- Slow wheel of a compound gear in a steering servo. It takes 2.2 N m at stall, turns at up to 89 rpm in grease, and reverses constantly.
- Datum: own axis, z 0 at its underside.
- Driven by a hardened pinion of 11 teeth, module 0.5, 25 degrees, shift +0.25, 14 mm away, with teeth from z -0.9 to 3.5. Ratio 45:11.
- Carries a hardened pinion of 14 teeth, module 0.8, 25 degrees, shift +0.4, thinned by 0.015 mm, on its own axis. The end of that pinion, with teeth shortened to 12 mm, must be fixed in it.
- A fixed 10.5 mm boss on the axis comes down to z 1.9, with a bearing face at z 1.7. The roof is at z 3.9.
- An 8.8 mm shaft stands 16.4 mm away; another wheel turns below z -0.5.
- Moulded shaft seats let the centres vary by some hundredths of a millimetre.
- 20,000 a year.

At stall the teeth carry 2.2 / 0.01125 = 196 N, too much for brass on a face this short, so the wheel is 42CrMo4. It stays at about 30 HRC: soft enough to hob, and to yield when the hard pinion is pressed in.

Forty-five teeth with a shift of -0.25 match the pinion at 14 mm centres. The 23.25 mm tip circle then clears the neighbouring shaft by 0.37 mm. The teeth are thinned by 0.075 mm so that the mesh does not bind when the centres close up.

The face is 3.4 mm, but a 15 mm recess leaves the hub only 1.6 mm thick. The fixed boss dips into that recess, which saves height. A broached hole follows the pinion's shortened teeth and grips their tips by 0.05 mm, so the torque passes through 14 flanks. A phosphate coat holds the grease.

The part in build123d (millimetres):

```python
"""Third wheel."""

import math
from collections import namedtuple
from build123d import *

Gear = namedtuple("Gear", "module teeth shift angle thinning")
THIN = 0.015
THIRD_THIN = 0.075
THIRD_WHEEL = Gear(0.5, 45, -0.25, 25, THIRD_THIN)
THIRD_PINION = Gear(0.8, 14, 0.4, 25, THIN)
TOOTH_CHAMFER = 0.15
PRESS = 0.05
THIRD_FACE, THIRD_HUB, THIRD_RECESS_D = 3.4, 1.6, 15
SIDES = (-1, 1)


def polar(radius, angle):
    return radius * math.cos(angle), radius * math.sin(angle)


def half_section(points):
    """The face of (radius, z) points, to be revolved about z."""
    return Face(Wire.make_polygon([(r, 0, z) for r, z in points]))


def tip_d(gear):
    return gear.module * (gear.teeth + 2 + 2 * gear.shift)


def root_d(gear):
    return gear.module * (gear.teeth - 2.5 + 2 * gear.shift)


def stub_d(pinion):
    """A pinion's teeth are shortened to this diameter where they are pressed into the wheel."""
    return pinion.module * (pinion.teeth + 1)


def socket_d(pinion):
    """The wheel's hole before it is broached: the next drill over the pinion's root."""
    return math.floor(10 * root_d(pinion) + 1) / 10


def half_tooth(gear, radius):
    """Half the angle that an involute tooth takes up at that radius."""
    alpha = math.radians(gear.angle)
    pitch_r = gear.module * gear.teeth / 2
    thickness = gear.module * (math.pi / 2 + 2 * gear.shift * math.tan(alpha)) - gear.thinning
    at = math.acos(min(1, pitch_r * math.cos(alpha) / radius))
    return thickness / (2 * pitch_r) + math.tan(alpha) - alpha - math.tan(at) + at


def toothed(gear):
    """Plan of a spur gear with a tooth on +x. Its tips stand a little over the blank, which trims them."""
    root, tip = root_d(gear) / 2, tip_d(gear) / 2 + 0.02
    base = max(root, gear.module * gear.teeth / 2 * math.cos(math.radians(gear.angle)))
    flank = [(r, half_tooth(gear, r)) for r in (base, base + 0.4 * (tip - base), tip)]
    foot, step, edges = flank[0][1], 2 * math.pi / gear.teeth, []
    for k in range(gear.teeth):
        for side in SIDES:
            edges.append(Edge.make_three_point_arc(*(polar(r, k * step + side * half) for r, half in flank)))
            if base > root:
                edges.append(Edge.make_line(polar(root, k * step + side * foot), polar(base, k * step + side * foot)))
        edges.append(Edge.make_line(*(polar(tip, k * step + side * flank[-1][1]) for side in SIDES)))
        edges.append(Edge.make_three_point_arc(*(polar(root, k * step + a) for a in (foot, step / 2, step - foot))))
    return Face(Wire(edges))


def serration(pinion):
    """Corners of the broached hole that fits the flanks of a pinion's shortened teeth and grips their tips."""
    inner, outer = socket_d(pinion) / 2, (stub_d(pinion) - PRESS) / 2
    ease = pinion.module / 5  # follows the fillet at the teeth's root
    flank = [(r, half_tooth(pinion, r)) for r in (inner + ease, (inner + outer) / 2, outer)]
    flank.insert(0, (inner, flank[0][1] + ease / inner))
    tooth = [(r, -half) for r, half in flank] + [(outer, 0)] + flank[::-1] + [(inner + 0.01, math.pi / pinion.teeth)]
    return [polar(r, 2 * math.pi * k / pinion.teeth + half) for k in range(pinion.teeth) for r, half in tooth]


def chamfered(diameter, z0, z1, size=TOOTH_CHAMFER):
    """(radius, z) points of a diameter with both edges broken."""
    r = diameter / 2
    return [(r - size, z0), (r, z0 + size), (r, z1 - size), (r - size, z1)]


def wheel_part(wheel, pinion, section):
    """A wheel of that half section, with the serrated hole for its pinion."""
    height = max(z for _, z in section)
    with BuildPart() as part:
        extrude(toothed(wheel), height, dir=(0, 0, 1))
        revolve(half_section(section), Axis.Z, mode=Mode.INTERSECT)
        with BuildSketch():
            Polygon(*serration(pinion), align=None)
        extrude(amount=height, mode=Mode.SUBTRACT)
    return part.part


recess = [(THIRD_RECESS_D / 2, THIRD_FACE), (THIRD_RECESS_D / 2, THIRD_HUB), (0, THIRD_HUB)]

result = wheel_part(THIRD_WHEEL, THIRD_PINION, [(0, 0), *chamfered(tip_d(THIRD_WHEEL), 0, THIRD_FACE), *recess])
```
